This cover closes the left half of a hospital cart's mast and of the head that reaches forward from it, against splashes and knocks; a mirrored cover meets it on the middle plane. From the centre of the mast's 100 x 80 mm tube, at the cover's foot, the tube rises 624 mm, and a 135.4 mm wide liner closes the mast's front 42 mm ahead and the head's underside 582.5 mm up, as far as 292 mm ahead. Screws through the liner hold the cover by four blocks glued inside it. On top, a 120 mm wide shelf with fittings up to 641 mm high runs forward to 445 mm; a 142 mm wide camera hangs under it from 295 mm on, its top at 624 mm. A 38 mm post rises 293 mm ahead, and a boom sweeps over it all at 698 mm. A 66 mm foam collar on the post closes the roof round it, and foam tape fills the 0.6 mm between the two covers. Two 24 mm panel sockets face left, 604 mm up, 153 and 193 mm ahead. 200 a year.

A cover this long, at 200 a year, suits a thermoforming tool better than an injection mould. I form it from 7 mm flame-retardant ABS sheet, with 3° of draft toward the middle plane and 7 mm outer edges, so that the sheet isn't drawn thin at a sharp corner. The draw, 71 mm deep, stretches the sheet from about 0.12 to 0.27 m², or 2.25 times. That leaves the wall of about 3 mm on average; a 3 mm sheet would end at 1.3 mm.

The side stands 71 mm from the middle. Inside the wall that leaves 68 mm, clear of the shelf's 60 mm. The liner's edge comes closest, at 67.7 mm, with 0.3 mm to spare. That holds only up to a wall of 3.3 mm, and a drawn sheet varies by more than 0.3 mm. So the tool shapes the outside, and where the side comes out thicker, the router thins it to 3 mm along the liner's edge.

Routing then opens the form. The front is cut away where the liner closes the mast. Round the camera only a shallow hood remains, and its edge stops 1.5 mm above the camera's top. Half of a 42 mm square notch passes the post with 2 mm to spare. The foam collar reaches 33 mm from the post's axis and so covers the notch's corners, at 30 mm.

The sockets' holes are drilled last, with two 3.4 mm screw holes each. The roof has a low hump behind the post and stays well under the boom.

The part in CadQuery (millimetres):

```python
"""Left mast cover.

The origin lies on the floor, in the middle plane. The centre of the mast's tube at the cover's foot is at (0, -7, 1084).
-y is ahead, z is up, and -x is left as seen from the front.
"""

import math
import cadquery as cq

FORMED_WALL = 3
FORMED_DRAFT = 3
COLUMN_TOP = 1080
SKIN_T = 1.5
SEAM = 0.3
SPINE_FRONT = -47
CAP_T = 2
MAST_HALF_W, MAST_TOP, MAST_BACK, HOOD_FRONT, HEAD_LOW, HEAD_R, MAST_EDGE = 71, 1730, 37, -461, 1665, 42, 7
HUMP = [(-150, 1730, 40), (-205, 1742, 40), (-238, 1742, 25), (-262, 1730, 25)]
SHELF_Z = 1708
BEAM_H = 40
BEAM_FRONT = -300
BOOM_SOCKETS_Y = {"Panel socket": -200, "Supply socket": -160}  # the boom's leads plug in on the left of the mast's head
ROOT_Y = -300
CLEARANCE = {2.5: 2.9, 3: 3.4, 4: 4.5, 5: 5.5, 6: 6.6, 8: 9, 10: 11}
SIDES = (-1, 1)


def tan(angle):
    return math.tan(math.radians(angle))


def outline(work, points, by=0):
    """Draws a closed outline of (x, y, radius) corners, moved inward (to its left); the radii follow."""
    ends = []
    for k, (x, y, r) in enumerate(points):
        p = cq.Vector(x, y)
        into = (p - cq.Vector(*points[k - 1][:2])).normalized()
        out = (cq.Vector(*points[(k + 1) % len(points)][:2]) - p).normalized()
        back = r * math.tan(into.getAngle(out) / 2)
        a = p - into * back + cq.Vector(-into.y, into.x) * by
        b = p + out * back + cq.Vector(-out.y, out.x) * by
        ends.append((a, b, r))
    work = work.moveTo(ends[-1][1].x, ends[-1][1].y)
    for a, b, r in ends:
        work = work.lineTo(a.x, a.y)
        if r:
            work = work.tangentArcPoint((b.x, b.y), relative=False)
    return work.close()


BEAM_Z = SHELF_Z - BEAM_H / 2
LINER_Y = SPINE_FRONT - SKIN_T
SOCKET_EARS = [(s * 9.5, s * 12) for s in SIDES]
CAP_SEAL_T = 3
CAP_SEAL_BITE = 1
MAST_LOW = COLUMN_TOP + CAP_T + CAP_SEAL_T - CAP_SEAL_BITE
MAST_SIDE = [
    (MAST_BACK, MAST_LOW - 25, 9),
    (MAST_BACK, MAST_TOP, 9),
    *HUMP,
    (HOOD_FRONT, MAST_TOP, 9),
    (HOOD_FRONT, HEAD_LOW - 25, 9),
    (LINER_Y - 28, HEAD_LOW - 25, 50),
    (LINER_Y - 28, MAST_LOW - 25, 9),
]
MAST_TRIM = [
    (LINER_Y - 1.5, MAST_LOW - 40, 0),
    (LINER_Y - 1.5, HEAD_LOW, HEAD_R - 1.5),
    (BEAM_FRONT + 2, HEAD_LOW, 0),
    (BEAM_FRONT + 2, SHELF_Z + 1.5, 8.5),
    (HOOD_FRONT - 20, SHELF_Z + 1.5, 0),
    (HOOD_FRONT - 20, MAST_LOW - 40, 0),
]
POST_NOTCH = 42
BOOM_SOCKETS = [(y, BEAM_Z) for y in BOOM_SOCKETS_Y.values()]
BOOM_SOCKET_SCREWS = [(y + u, z + v) for y, z in BOOM_SOCKETS for u, v in SOCKET_EARS]


def mast_form(wall, past=0):
    """The drafted left half of the mast, inset by a wall and run past the middle plane."""
    work = cq.Workplane("YZ", origin=(past, 0, 0))
    return (
        outline(work, MAST_SIDE, wall - (MAST_HALF_W + past) * tan(FORMED_DRAFT))
        .extrude(-(MAST_HALF_W - wall + past), taper=FORMED_DRAFT)
        .faces("<X")
        .edges()
        .fillet(MAST_EDGE - wall)
    )


def make_left_mast_cover():
    cover = mast_form(0, -SEAM).cut(mast_form(FORMED_WALL, 5))
    cover = cover.cut(outline(cq.Workplane("YZ"), MAST_TRIM).extrude(100, both=True))
    cover = cover.cut(cq.Workplane("XY").rect(200, 200).extrude(MAST_LOW))
    cover = cover.cut(
        cq.Workplane("XY", origin=(0, ROOT_Y, MAST_TOP - 6)).rect(POST_NOTCH, POST_NOTCH).extrude(26)
    )

    # the boom's sockets and their screws
    for spots, d in ((BOOM_SOCKETS, 24), (BOOM_SOCKET_SCREWS, CLEARANCE[3])):
        cover = cover.cut(
            cq.Workplane("YZ", origin=(-MAST_HALF_W - 1, 0, 0))
            .pushPoints(spots)
            .circle(d / 2)
            .extrude(FORMED_WALL + 1.5)
        )
    return cover


result = make_left_mast_cover()
```
